A gearmotor of 42 mm diameter and 1 kg must be held in the end shield of a flameproof tube, and no screw may pass through that shield. With z = 0 on the motor's front face and z toward its rear, the motor has a 22 × 2 mm pilot and four M4 threads on a 35 mm circle; the shield has a 46 mm bore from z = −4.3 to its inner face at z = 20, with four M3 threads on a 54 mm circle in that face. The tube's bore of 65 mm surrounds everything behind the face, the peak torque is 12 N m, and ten are needed a year.

The motor's threads are in its front, where the shield would normally take the screws. Since none may pass the shield, I hang the motor in a cup that is fixed from behind.

The motor is screwed to the cup's 4 mm floor on the bench, with countersunk M4, and centred by its pilot in a 22.05 mm hole. The cup then slides into the shield's bore at 45.95 mm diameter, with 0.3 mm left under the floor, so it seats on its rim and nowhere else.

The rim is 62 mm across and 3 mm thick. It takes four M3 screws and clears the tube by 1.5 mm all round. At 12 N m each screw holds 12/(0.027 × 4) = 111 N, which the clamped face carries.

Inside, 42.5 mm clears the motor and leaves a wall of 1.7 mm. All the fits are round and coaxial, so it is turned from 6061 bar.

The part in CadQuery (millimetres):

```python
"""Motor cup. Holds the rotor's motor from inside the barrel, so that no screw passes the end shield."""

import cadquery as cq

CLEAR = {3: 3.4, 4: 4.5, 5: 5.5, 6: 6.6, 8: 9.0}
SUNK_HEAD = 2.24  # ISO 10642, times the thread
PLAY = 0.05  # sliding fits, on the diameter: taken off the cup's outside, added to the pilot's hole
MOTOR_PLATE = 4
MOTOR_PILOT = 22
BARREL_ENDS = (-174, 140)
BARREL_SPIGOT = 16
CUP_D = 46
CUP_RIM = 3
CUP_SCREWS = 27
ROTOR_MOTOR_Y = -178
BIG_MOTOR_SCREWS = 17.5

CUP_SEAT = BARREL_ENDS[0] + BARREL_SPIGOT

r, seat, pilot = (CUP_D - PLAY) / 2, CUP_SEAT - ROTOR_MOTOR_Y, (MOTOR_PILOT + PLAY) / 2

# Half of the cup as (radius, z), with its chamfers
profile = [
    (pilot, -MOTOR_PLATE),
    (r - 0.5, -MOTOR_PLATE),
    (r, -MOTOR_PLATE + 0.5),
    (r, seat),
    (31, seat),
    (31, seat + CUP_RIM),
    (21.25 + 0.5, seat + CUP_RIM),
    (21.25, seat + CUP_RIM - 0.5),
    (21.25, 0),
    (pilot + 0.3, 0),
    (pilot, -0.3),
]

result = (
    cq.Workplane("XZ")
    .polyline(profile)
    .close()
    .revolve(360, (0, 0), (0, 1))
    # Motor screws, sunk into the underside
    .faces("<Z")
    .workplane(origin=(0, 0, 0))
    .polarArray(BIG_MOTOR_SCREWS, 45, 360, 4)
    .cskHole(CLEAR[4], SUNK_HEAD * 4, 90)
    # Screws through the rim
    .faces(">Z")
    .workplane(origin=(0, 0, 0))
    .polarArray(CUP_SCREWS, 45, 360, 4)
    .hole(CLEAR[3], CUP_RIM)
)
```
